This is the right leg's carrier: it hangs the boot from the gearbox and shuttles it 5 mm forward and back. Heights z are from the floor, x outward from the robot's centre plane, y backward from the crank's axis.

- Guides: two fixed pins of 5.2 at y ±10, z 85, from x 23.85 to 28.1, under 7 mm washers. They stand on a flat face of the gear case that ends at z 91.3.
- Crank: axis at z 75.2, face at x 23.7; a 3 mm pin at radius 5 reaches x 26.4.
- Boot: its shin ends at z 57.2, 17.6 across, centred on x 28.5, y −2.5. It will close round your part down to z 36.
- Pelvis: inner wall at y ±26 for x 28; a 7.2 boss runs fore and aft at x 34.6, z 86. Its opening will follow your section with 0.3 of play, and no gap there may reach 5 mm. Ribs at z 65.5, 68.5 and 71.5, from y ±7.6 to the wall, will back your web at x 28.1 when the boot is pulled outward.

Worst load: 67 N on the boot at z 30, any way. The crank pushes with 18 N at mid stroke. 200,000 a year.

A pull of 67 N across the boot bends the leg with 3.0 N·m at z 75. A flat plate of 3.8 by 19 would reach acetal's limit, so the section is a T: that web and a rib 4.4 wide and 4.5 high. Its modulus is 68 mm³, which gives 44 MPa. Injection-moulded acetal bears that and slides well on the pins.

Two slots 5.4 wide run on the guides, and an upright groove 3.2 wide takes the crank pin. At the hip the web is 19 wide, to stand beside most of the rib's opening at the ends of the stroke and keep the gap there under 5. The bar above rises at 38 degrees and is bevelled at its tips to clear the pelvis. Between the guides the rib thins to 2.4 for the washers and is cut back round the boss. That spine is the weakest place under the full pull. Its modulus is 25 mm³; held by the guides alone it would bend with 2.4 N·m at z 85, which gives 95 MPa, more than acetal bears. So the pelvis must back the leg. The guides would let it sway 1 mm at z 65, so it meets the pelvis's ribs first, after 0.3. If they stand firm, the spine is left with 0.6 N·m and 23 MPa; the more they give, the more it bears.

Below, the stem narrows to 11, with a screw hole for the boot.

The part in build123d (millimetres):

```python
"""Slider right. X runs backward from the crank's axis, Y outward from the robot's centre plane, Z up from the floor."""

import math
from build123d import *

BACK = 1
S = "smooth"  # marks an outline point that a curve runs through; a number in its place is a corner radius
FAR = 60
CLEAR_D = 2.6
SPIGOT = 1.2
WAIST_Z = 94.2
PELVIS_SCREWS = [(s * x, z, y) for s in (1, -1) for x, z, y in ((34.6, 86, SPIGOT), (19, 65, SPIGOT))]
CRANK_Z = 75.2
THROW = 5
CRANK_PIN = 3
GUIDES, GUIDE_D, GUIDE_RIM = [(-10, 85), (10, 85)], 5.2, 4
SLIDER_X, STEM, STEM_END, STEM_RIB, RIB_T, RIB_TOP = (24, 27.8), (-8, 3), 36, 32.3, 4.4, 82
SPINE_T, SPINE_TOP, SPINE_R = 2.4, 90.5, 4.2  # the T's rib goes on between the guides, narrow for their washers and relieved round the pelvis's upper screw
SHUTTER, YOKE_DEEP, STEM_GROOVE = 9.5, 2.7, 1.6  # half the web's width at the hip, where it keeps every gap under 5; the crank pin's groove; the groove that cores the stem
HAUNCH_Z, HAUNCH_ANGLE, HAUNCH_R, TIP_BEVEL = 75, 38, 2.5, (1.8, 0.9)  # a slider's bar rises from its web and is bevelled at its tips, to clear the pelvis at the ends of the stroke
SHIN_TOP = (57.2, 17.6)
SHIN_SCREW = (-5, 44.5)


def rect(x0, x1, z0, z1, r=0):
    return [(x, z, r) if r else (x, z) for x, z in ((x0, z0), (x1, z0), (x1, z1), (x0, z1))]


def outline(points, grow=0.0, y=0.0):
    """The closed wire through (x, z) points in the plane at y, grown outward."""
    n = len(points)
    at = [Vector(p[0], y, p[1]) for p in points]
    turn = math.copysign(1, sum(at[i - 1].X * at[i].Z - at[i].X * at[i - 1].Z for i in range(n)))
    ways = [(at[(i + 1) % n] - at[i]).normalized() for i in range(n)]
    outs = [Vector(w.Z, 0, -w.X) * turn for w in ways]
    at = [p + (outs[i - 1] + outs[i]) * (grow / (1 + outs[i - 1].dot(outs[i]))) for i, p in enumerate(at)]
    edges, run = [], []
    for i in [*range(n), 0]:
        mark = points[i][2] if len(points[i]) > 2 else 0
        if mark == S:
            run.append(at[i])
            continue
        a, b = ways[i - 1], ways[i]
        radius = mark and max(mark + grow * math.copysign(1, outs[i].dot(a)), 0.3)
        half = math.acos(max(-1, min(1, a.dot(b)))) / 2
        enter, leave = at[i] - a * (radius * math.tan(half)), at[i] + b * (radius * math.tan(half))
        if run:
            edges.append(Edge.make_spline(run + [enter]) if len(run) > 1 else Edge.make_line(run[0], enter))
            if radius:
                edges.append(Edge.make_three_point_arc(enter, at[i] + (b - a).normalized() * (radius / math.cos(half) - radius), leave))
        run = [leave]
    return Wire(edges)


def prism(points, y0, y1, grow=0.0, draft=0.0):
    """An outline drawn from y0 to y1; with draft it narrows on the way."""
    if not draft:
        return Solid.extrude(Face(outline(points, grow, y0)), (0, y1 - y0, 0))
    ends = [outline(points, grow, y0), outline(points, grow - abs(y1 - y0) * math.tan(math.radians(draft)), y1)]
    walls = Solid.make_loft(ends, ruled=True).faces()
    flat = [Face(f.outer_wire()) if all(e.length - (e @ 1 - e @ 0).length < 1e-7 for e in f.edges()) and f.is_planar else f for f in walls]
    return Solid(Shell(flat))


def join(*shapes):
    add(list(shapes), clean=False)


SIDEWAYS = Rot(0, 0, 90)  # boots, sliders and gearbox are drawn from the side: their X is the robot's Y, their -Y its left


def slider(side):
    """The plate that carries a leg: two slots for the guides, a groove for the crank pin, and the ribbed stem, whose shoulders stand on the shin. BACK is the right one."""
    (gy, gz), (x0, x1), shoulder = GUIDES[1], SLIDER_X, SHIN_TOP[0]
    bar, rim = gy + THROW + GUIDE_D / 2 + 2.8, GUIDE_D / 2 + GUIDE_RIM
    half = [(SHUTTER, shoulder), (SHUTTER, HAUNCH_Z), (bar, HAUNCH_Z + (bar - SHUTTER) * math.tan(math.radians(HAUNCH_ANGLE))), (bar, gz + rim)]
    edge = [[(y, STEM_END), (y, shoulder), *((way * along, z) for along, z in half)] for y, way in zip(STEM, (-1, 1))]
    with BuildSketch(Plane.XZ.offset(-side * x0)) as plate:
        Polygon(*edge[1], *edge[0][::-1], align=None)
        fillet(plate.vertices().group_by(Axis.Y)[-2], HAUNCH_R)
        fillet(plate.vertices().group_by(Axis.Y)[-1], rim)
        with Locations(*GUIDES):
            SlotCenterToCenter(2 * THROW + 0.4, GUIDE_D + 0.2, mode=Mode.SUBTRACT)
        with Locations(SHIN_SCREW):
            Circle(CLEAR_D / 2, mode=Mode.SUBTRACT)
    extrude(plate.sketch, x1 - x0, dir=(0, side, 0))
    with BuildSketch(Plane.XY.offset(gz)) as bevels:
        Polygon((bar - TIP_BEVEL[0], side * x1), (bar, side * (x1 - TIP_BEVEL[1])), (bar, side * x1), align=None)
        mirror(about=Plane.YZ)
    extrude(bevels.sketch, rim, both=True, mode=Mode.SUBTRACT)
    join(prism(rect(-RIB_T / 2, RIB_T / 2, STEM_END, RIB_TOP), side * x1, side * STEM_RIB, draft=0.5))
    well_x, well_z, _ = PELVIS_SCREWS[0]
    relief = SIDEWAYS * prism(rect(side * (well_x - SPINE_R), side * FAR, well_z - SPINE_R, WAIST_Z, SPINE_R), -RIB_T, RIB_T)
    join(prism(rect(-SPINE_T / 2, SPINE_T / 2, RIB_TOP - 1, SPINE_TOP), side * x1, side * STEM_RIB, draft=0.5) - relief)
    with BuildSketch(Plane.XZ.offset(-side * x0)) as grooves:
        with Locations((0, CRANK_Z)):
            SlotCenterToCenter(2 * THROW + 0.6, CRANK_PIN + 0.2, rotation=90)
        with Locations((0, STEM_END - 1)):
            Rectangle(STEM_GROOVE, CRANK_Z - STEM_END, align=(Align.CENTER, Align.MIN))
    extrude(grooves.sketch, YOKE_DEEP, dir=(0, side, 0), mode=Mode.SUBTRACT)


with BuildPart() as part:
    slider(BACK)

result = part.part
```
